One fixed pin in a tape feeder carries two pieces that turn independently: a flat arm 1.5 mm thick with a 5 mm hole, next to the casting, and over it a plastic film roller 8 mm long with a 5.15 mm bore. The pin is held in a cast web 3.2 mm thick with a 4 mm reamed hole. Each piece wants about 0.2 mm of clearance on either side, and neither may come off. Film and spring together pull sideways with up to 10 N, at most 6 mm above the web. There is 12 mm free above the web, in a dry room. The yearly need is 3,000.

Nothing here has to come apart in service, so one headed pin pressed into the web replaces a shaft, screw and washer. At 10 N, moving slowly, unhardened steel is enough. I take free-cutting 11SMnPb30, turned in one chucking and blackened against rust.

The spigot is 4.04 and 3 long, within the 3.2 web, with a tapered lead. The journal above it is 4.95, and the step between them lands on the web and sets the height.

The journal is 10.1 long: 1.5 for the arm, 8 for the roller and three gaps of 0.2. A head 6 across overlaps the 5.15 bore by 0.4 all round and is 0.8 thick, so the pin ends 10.9 above the web. Bending at the spigot is 10 x 6 = 60 N mm, about 9 MPa.

CAD program (FreeCAD, mm):

```python
"""Idler pin."""

import FreeCAD as App
import Part
from FreeCAD import Vector

T = 1.5  # levers and links
PLAY = 0.2
RUN = 0.05
TIGHT = 0.04
IDLER_PIN_D = 5
ROLLER_L = 8


def spindle(z, *steps):
    """A round piece from z upward; each step is (diameter, length), or (diameter, length, diameter at its end) for a cone."""
    points = [(0, z)]
    for d, length, *end in steps:
        points += [(d / 2, z), ((end or [d])[0] / 2, z + length)]
        z += length
    points.append((0, z))
    outline = [Vector(x, 0, h) for x, h in dict.fromkeys(points)]
    profile = Part.Face(Part.makePolygon(outline + outline[:1]))
    return profile.revolve(Vector(0, 0, 0), Vector(0, 0, 1), 360)


def spigot(d, length, tight=TIGHT):
    return (d - 0.3, 0.4, d + tight), (d + tight, length - 0.4)


def head(d, height, edge=0.3):
    return (d, height - edge), (d, edge, d - 2 * edge)


result = spindle(-3, *spigot(4, 3), (IDLER_PIN_D - RUN, T + ROLLER_L + 3 * PLAY), *head(6, 0.8))
Part.show(result)
```
